On a coffee maker's stand, an 8 mm post runs up through a handle, and this part is the stop that holds the handle's top end down. It goes on from the post's foot along an M8 x 1.25 thread that ends 10 mm above the handle's top face, and it has to come to rest there; the post starts to bend 26 mm above that face. The handle's end is a flat plastic ring with an 8.4 mm bore and about 20 mm outside, pressed up against this part with 3.1 kN, and the pressure on it should stay below 50 MPa. It is in plain view in a kitchen, and we need 50,000 a year.

A turned ring does this job: 16 mm across and 14 mm high, in free-cutting steel 11SMnPb30, chromed for the kitchen.

The lower 10 mm is tapped M8, so the collar jams at the thread's end with its lower face where the handle's top belongs. That is eight turns of thread, longer than a standard M8 nut at 6.8 mm. The upper 4 mm is bored plain to 8.5 mm and hides the thread's run-out. The top still lies 12 mm below the start of the bend.

The outer edges are chamfered 0.5 mm, so the bearing face is 15 mm across. On the handle's 8.4 mm bore that leaves π × (7.5² − 4.2²) = 121 mm², and 3.1 kN gives 26 MPa, about half the limit.

The model, in CadQuery:

```python
"""Collar."""

import cadquery as cq

ROD_D = 8
COLLAR_D = 16
COLLAR_H = 14
COLLAR_THREAD, COLLAR_BORE = 10, 8.5  # it is screwed up to the end of the post's thread, and its plain bore covers the run-out
EDGE = 0.5

collar = (
    cq.Workplane("XY")
    .circle(COLLAR_D / 2)
    .extrude(COLLAR_H)
    .edges("%CIRCLE")
    .chamfer(EDGE)
    .faces(">Z")
    .workplane(origin=(0, 0, COLLAR_H))
    .cboreHole(ROD_D, COLLAR_BORE, COLLAR_H - COLLAR_THREAD)
)

result = collar
```
